A camera head hangs from a spindle and pans 170° each way. Your part holds the spindle's two bearings under the boom. Heights count from its joint with the housing above; down is negative.

The housing is 76 mm wide, with a 52 mm bore through its 7 mm floor and four M4 clearance holes at 30 mm radius, at 45° to front and sides. The bearings are 30 × 47 × 9 mm. The spindle's shoulder puts the lower one at −56 to −47, and the upper one lies at −9 to 0. Below, the spindle has a flange of 68 mm whose top is at −61. A 3 mm pin stands on it at 29.5 mm radius, up to −57, and needs a fixed, cushioned stop to meet at 4.8 N m, opposite the place where the pin stands when the head looks straight ahead: that is on +X, with the front toward −Y.

Load: 65 N hanging, and 40 N sideways 400 mm below the joint. Dust and wipes must be kept from the lower bearing. 250 a year.

Apart from the screw and pin holes, everything here is round about one axis, so it is turned from 6061 bar, 76 mm across to run on from the housing.

The side push gives 40 × 0.4 = 16 N m. The bearings' middles are 47 mm apart, so the lower one sees about 340 N, which is light for this size. The seats are 46.98 mm for a press fit, with a 43 mm shoulder between them.

A pilot 5 mm high centres the barrel in the housing, and four blind M4 threads take screws from above, so none show.

At the bottom the bore opens to 70 mm for 7 mm. The spindle's flange enters this lip by 2 mm with 1 mm of air round it: a simple baffle, but no seal against a jet.

A 7 mm hole, 10 mm deep, holds the fixed stop pin in a soft bush. The stop's force is 4.8 / 0.0295 = 163 N.

The model, in build123d:

```python
"""Pan barrel."""

import math
from dataclasses import dataclass
from build123d import *

PITCH = {3: 0.5, 4: 0.7, 5: 0.8, 6: 1.0, 8: 1.25, 12: 1.75}  # ISO metric coarse
DRILL_POINT = 118
SEAT_PRESS = 0.02
UP = (0, 0, 1)
DOWN = (0, 0, -1)


@dataclass
class Holes:
    """Like holes that start at points and open toward out; kind is "drill", "ream" or "tap"."""

    points: list
    out: tuple
    d: float
    depth: float
    kind: str = "drill"
    blind: bool = False
    sink: float = 0

    @property
    def core(self):
        """The drill's diameter."""
        return {"drill": self.d, "ream": round(self.d - 0.2, 1), "tap": round(self.d - PITCH.get(self.d, 0) + 0.01, 1)}[self.kind]

    @property
    def drilled(self):
        """The depth of the drill's full diameter."""
        return self.depth + self.blind * {"drill": 0, "ream": 1, "tap": 3 * PITCH.get(self.d, 0)}[self.kind]

    @property
    def point(self):
        return self.core / 2 / math.tan(math.radians(DRILL_POINT / 2))

    def places(self, lift=0):
        return [Plane(Vector(p) + Vector(self.out) * lift, z_dir=self.out).location for p in self.points]

    def other_end(self):
        """The same through holes, as seen from the far side."""
        return Holes([tuple(Vector(p) - Vector(self.out) * self.depth) for p in self.points], tuple(-v for v in self.out), self.d, self.depth, self.kind)

    def threads(self):
        return [{"male": False, "d": self.d, "pitch": PITCH[self.d], "from": p, "to": tuple(Vector(p) - Vector(self.out) * self.depth)} for p in self.points]


def at_level(points, z):
    return [(x, y, z) for x, y, *_ in points]


def polar(radius, angle):
    return radius * math.cos(math.radians(angle)), radius * math.sin(math.radians(angle))


BARREL_D, BARREL_L, PILOT_D, PILOT_L, BARREL_LIP = 76, 63, 52, 5, (70, 7)
PAN_BEARING = (30, 47, 9)  # 6906
PAN_BEARING_Z = (BARREL_LIP[1] - BARREL_L, -PAN_BEARING[2])
STOP_R, STOP_PIN, STOP_OUT, STOP_BUSH = 29.5, (3, 14), 4, 7  # the two pins meet at 174 degrees each way; the fixed one stands in a soft bush
TILT_BEARING = (12, 28, 8)


def section(profile):
    """Half the section of a round piece, from (diameter, z) corners."""
    with BuildSketch(Plane.XZ, mode=Mode.PRIVATE) as half:
        Polygon(*[(d / 2, z) for d, z in profile], align=None)
    return half.sketch


def turned(profile, mode=Mode.ADD):
    revolve(section(profile), Axis.Z, mode=mode)


def bore(*patterns):
    """Cuts holes with their countersinks; a blind one ends in the drill's point."""
    for h in patterns:
        mouth = [(h.sink, 0), (h.d, (h.d - h.sink) / 2)] if h.sink else [(h.d, 0)]
        beyond = [(h.core, -h.depth), (h.core, -h.drilled)] if h.drilled > h.depth else []
        cutter = Solid.revolve(section([(0, 0), *mouth, (h.d, -h.depth), *beyond, (0, -h.drilled - h.blind * h.point)]).face(), 360, Axis.Z)
        with Locations(*h.places()):
            add(cutter, mode=Mode.SUBTRACT)


BARREL_SCREWS = [polar(30, a) for a in (45, 135, 225, 315)]
PAN_ID, PAN_OD, PAN_B = PAN_BEARING
PAN_SEAT, PIVOT_SEAT = (bearing[1] - SEAT_PRESS for bearing in (PAN_BEARING, TILT_BEARING))
BARREL_OUTSIDE = [(BARREL_D - 1.6, -BARREL_L), (BARREL_D, 0.8 - BARREL_L), (BARREL_D, -0.8), (BARREL_D - 1.6, 0), (PILOT_D - 0.04, 0), (PILOT_D - 0.04, PILOT_L - 0.8), (PILOT_D - 1.6, PILOT_L)]
BARREL_INSIDE = [(BARREL_LIP[0], -BARREL_L), (BARREL_LIP[0], PAN_BEARING_Z[0]), (PAN_OD + 1, PAN_BEARING_Z[0]), (PAN_SEAT, PAN_BEARING_Z[0] + 0.5), (PAN_SEAT, PAN_BEARING_Z[0] + PAN_B),
                 (PAN_OD - 4, PAN_BEARING_Z[0] + PAN_B), (PAN_OD - 4, -PAN_B), (PAN_SEAT, -PAN_B), (PAN_SEAT, PILOT_L - 0.5), (PAN_OD + 1, PILOT_L)]
BARREL_HOLES = {
    "housing": Holes(at_level(BARREL_SCREWS, 0), UP, 4, 11, "tap", blind=True),
    "stop": Holes([(-STOP_R, 0, PAN_BEARING_Z[0])], DOWN, STOP_BUSH, STOP_PIN[1] - STOP_OUT, blind=True)}

with BuildPart() as barrel:
    turned(BARREL_OUTSIDE + BARREL_INSIDE[::-1])
    bore(*BARREL_HOLES.values())

result = barrel.part
```
